- Shields the power electronics in a spraying drone's tail from spray, sun and hands.
- Datum: x aft from the aircraft's centre, z from the ground.
- Below: a tray with a 1.5 mm sponge seal, top at z = 498. Its rim runs along y = ±173, slants from (362, ±173) to (388, ±140) and crosses at x = 388.
- Screws: M3 inserts behind the rim at z = 505, at y = ±14 in the tail and (375, ±156.5) on the slants.
- Frame: crosses the space up to x = 287; its screw heads reach z = 546.
- Battery: ends at x = 231. Its socket is 42 x 96 mm, centred on x = 259, with its top at z = 597. The battery's plug, 102 mm wide, comes down over it.
- Leads inside reach z = 574.
- A hand-sized flap, 88 x 74 mm, will cover a service opening in the tail.
- No load but air and handling. 500 a year.

A thin shell is enough, and it must shed water, not seal a bay that is open round the frame anyway. ASA keeps its colour and toughness in the sun. The wall is 2.5 mm, with outer edges rounded to 9 mm. Where the front wall meets the roof and sides, the corners are still drawn sharp, inside and out; before the mould is cut they need radii of 1.5 mm inside and 4 mm outside. The inner corners of the cut-outs for socket and frame are sharp too, and cracks would start there; they need radii of 3 mm.

The roof lies level with the socket, at z = 597, so the battery's plug can come down over it. That leaves at least 15 mm above the leads. A slot 105 mm wide lets the socket through. From x = 342 the roof falls toward the tail and drains.

A front wall at x = 235 stands 4 mm behind the battery. Where the frame crosses, the lower edge is raised to z = 548, just over the screw heads.

I mould it upward off its core. Walls lean in by 1 degree, and both cut-outs widen toward the rim, so no slide is needed for them. Four screw holes and the 24 mm service opening lie across the pull. At 500 a year, drilling them costs less than slides in the mould.

CAD program (CadQuery, mm):

```python
"""Rear cover."""

from math import radians, tan
import cadquery as cq

CLEAR = {3: 3.4, 4: 4.5, 5: 5.5, 6: 6.6}
BOTH = (1, -1)
DRAFT = 1
LEAN = tan(radians(DRAFT))
FRAME_X = 287
PLUG_X = 259
PLUG_SIZE = (42, 96)
PLUG_Z = 597
COVER_WALL = 2.5
COVER_R = 9
COVER_Y = 173
RIM_Z = 498
NOTCH_Z = 548
REAR_FRONT_X, TAIL_X = 234, 388
COVER_SCREW_Z = 505
HATCH_SCREW_Y = 14
SERVICE_D = 24

CHEEK_AT, CHEEK_OUT = (TAIL_X, 140), (33, 26)
ROOF_Z = 597
FLOOR_Z = 440


def trim(body, at, out, inset=0):
    """Cuts off what lies outside a facet that is moved in by inset."""
    out = cq.Vector(*out).normalized()
    plane = cq.Plane(origin=cq.Vector(*at) - out * inset, normal=out)
    return body.cut(cq.Workplane(plane).rect(2000, 2000).extrude(1000))


def upright(at, out):
    """A wall that stands on the rim and leans in by the draft."""
    x, y, _ = cq.Vector(*out, 0).normalized().toTuple()
    return (*at, RIM_Z), (x, y, LEAN)


def cover_form(inset):
    """The cover's outer form, moved in by inset; it runs on below the rim."""
    form = (
        cq.Workplane("XY", origin=(0, 0, FLOOR_Z))
        .box(500, 500, ROOF_Z - inset - FLOOR_Z, centered=(False, True, False))
    )
    facets = [upright((TAIL_X, 0), (1, 0)), ((TAIL_X, 0, 581), (16, 0, 46))]
    for side in BOTH:
        facets.append(upright((CHEEK_AT[0], side * CHEEK_AT[1]), (CHEEK_OUT[0], side * CHEEK_OUT[1])))
        facets.append(upright((0, side * COVER_Y), (0, side)))
    for at, out in facets:
        form = trim(form, at, out, inset)
    form = form.edges().fillet(COVER_R - inset)
    return trim(form, (REAR_FRONT_X, 0, RIM_Z), (-1, 0, LEAN), inset)


def cover_notch(x, width, top):
    """Room that widens toward the rim by the draft."""
    bottom = RIM_Z - 5
    depth = top - bottom
    spread = 2 * depth * LEAN
    length = x[1] - x[0]
    return (
        cq.Workplane("XY", origin=((x[0] + x[1]) / 2, 0, bottom))
        .rect(length + spread, width + spread)
        .workplane(offset=depth)
        .rect(length, width)
        .loft()
    )


def wall_point(at, out):
    """A screw's seat on a cover's wall, above a point of its rim."""
    out = cq.Vector(*out, 0).normalized()
    origin = cq.Vector(*at, COVER_SCREW_Z) - out * (LEAN * (COVER_SCREW_Z - RIM_Z))
    return cq.Plane(origin=origin, normal=out + cq.Vector(0, 0, LEAN))


def drill(plane, d, y=0):
    """A cutter through the wall under a plane."""
    return (
        cq.Workplane(plane)
        .workplane(offset=0.5)
        .center(0, y)
        .circle(d / 2)
        .extrude(-(COVER_WALL + 1.5))
    )


cover = cover_form(0).cut(cover_form(COVER_WALL))
cover = trim(cover, (0, 0, RIM_Z), (0, 0, -1))

# Room for the frame, and for the battery's socket
cover = cover.cut(cover_notch((100, FRAME_X + 2), 400, NOTCH_Z))
cover = cover.cut(cover_notch((100, PLUG_X + PLUG_SIZE[0] / 2 + 2), PLUG_SIZE[1] + 9, PLUG_Z + 2))

# The two seats under the hatch, and the two on the cheeks
for side in BOTH:
    hatch_seat = wall_point((TAIL_X, side * HATCH_SCREW_Y), (1, 0))
    cheek_seat = wall_point(
        (CHEEK_AT[0] - CHEEK_OUT[1] * 0.5, side * (CHEEK_AT[1] + CHEEK_OUT[0] * 0.5)),
        (CHEEK_OUT[0], side * CHEEK_OUT[1]),
    )
    cover = cover.cut(drill(hatch_seat, CLEAR[3])).cut(drill(cheek_seat, CLEAR[3]))

# The service opening
hatch = cq.Plane(origin=(TAIL_X, 0, RIM_Z), xDir=(0, 1, 0), normal=(1, 0, LEAN))
result = cover.cut(drill(hatch, SERVICE_D, y=42))
```
